Two small driven wheels of a floor toy need an axle. All positions are from its mid-length.

- Wheels: bores of 1.94 mm, from 6.8 to 10.8 on each side. They are pressed on, and their outer faces set the overall length.
- Bearings: plastic bores of 2.15 mm, from 4.9 to 6.4 on each side.
- Crown wheel between the bearings: it comes on from the plus end. Its bore is 2.54 mm from -4.75 to 3.6, then steps down to 2.2 mm as far as 4.8. The step must stop at 3.6: the crown sits between the bearings with 0.25 mm of float and so locates the axle, and the step keeps the wheels clear of the bearings.

The crown wheel drives both wheels. The motor's stall puts 40 N mm on it, with no clutch in between, and normal speed is 223 rpm. The floor brings dust and some damp. Quantity: 200,000 a year.

The crown wheel has to slide over one end of the axle and still grip in the middle. A plain 2 mm pin cannot do that: a bore tight enough to grip would be scraped open by the knurl that an end needs to hold a wheel. So the axle is 2 mm wire, 21.6 mm long, with a seat upset to 2.6 mm from 0.2 to 3.6. The crown's 2.2 mm hole passes the end freely, its 2.54 mm bore presses onto the seat, and its step stops against the seat's end at 3.6.

Cold heading forms that seat without cutting, at a rate that suits this number. C10C steel upsets easily, and nickel plating keeps off rust. At stall the shear stress in the ends' knurls, 1.9 mm across the roots, is 16 x 40 / (π x 1.9³) = 30 MPa, which is low for this steel. Chamfers of 0.3 mm lead the ends into the wheels, which sit flush with them.

The grip of a smooth axle falls short. Once the crown's PA6 and the wheels' PP have relaxed to a pressure of about 5 MPa, at a friction of 0.2, a smooth seat holds 0.2 x 5 x π x 2.6² x 3.4 / 2 = 36 N mm and each smooth end 0.2 x 5 x π x 2² x 3.4 / 2 = 21 N mm. Stall puts 40 N mm on the crown, and on a wheel that jams alone. So the axle has straight knurls of 24 ridges, rolled before plating: on the seat, 2.7 mm over the crests, and on each end from 7.2 to 10.5, 2.1 mm over the crests, which still passes the crown's 2.2 mm hole.

The crests stand 0.08 mm into the plastic of either bore. Even if the bore widens by half of that, stall presses a wheel's ridges against the PP with 40 / (1 x 24 x 0.04 x 3.3) = 13 MPa, less than half its yield stress of about 30 MPa. The seat's ridges are longer and lie further out, so they press less, and on the stronger PA6.

The part in CadQuery (millimetres):

```python
"""Axle along z, from its minus end at z = 0; mid-length, the brief's datum, is at z = 10.8."""

import math
import cadquery as cq

PIN_D, PIN_CHAMFER = 2, 0.3
HUB_SEAT_D = 2.6
WHEEL_IN = 7.1
WHEEL_W = 3.7
AXLE_L = 2 * (WHEEL_IN + WHEEL_W)
AXLE_SEAT_L = 3.4
AXLE_SEAT_Y = 0.2
KNURL_RIDGES = 24
KNURL_RISE = 0.05  # of the crests over the plain surface; the roots sink as far
KNURL_IN = 7.2  # from mid-length to the knurl on each end, inside the wheel and clear of the bearing


def knurl(d, h0, h1):
    """A length of shaft with a straight knurl, rolled on the diameter d."""
    radii = (d / 2 + KNURL_RISE, d / 2 - KNURL_RISE)
    angles = [math.pi * k / KNURL_RIDGES for k in range(2 * KNURL_RIDGES)]
    points = [(radii[k % 2] * math.cos(a), radii[k % 2] * math.sin(a)) for k, a in enumerate(angles)]
    return cq.Workplane("XY", origin=(0, 0, h0)).polyline(points).close().extrude(h1 - h0)


CROWN_SEAT = (HUB_SEAT_D, AXLE_L / 2 + AXLE_SEAT_Y, AXLE_SEAT_L)
length = AXLE_L

part = cq.Workplane("XY").circle(PIN_D / 2).extrude(length).edges("%CIRCLE").chamfer(PIN_CHAMFER)

d, z, long = CROWN_SEAT
part = part.union(knurl(d, z, z + long))

# the ends' knurls, each in place of the wire's plain surface
for h0, h1 in ((PIN_CHAMFER, length / 2 - KNURL_IN), (length / 2 + KNURL_IN, length - PIN_CHAMFER)):
    surface = (
        cq.Workplane("XY", origin=(0, 0, h0))
        .circle((PIN_D + 1) / 2)
        .circle((PIN_D - 4 * KNURL_RISE) / 2)
        .extrude(h1 - h0)
    )
    part = part.cut(surface).union(knurl(PIN_D, h0, h1))

result = part
```
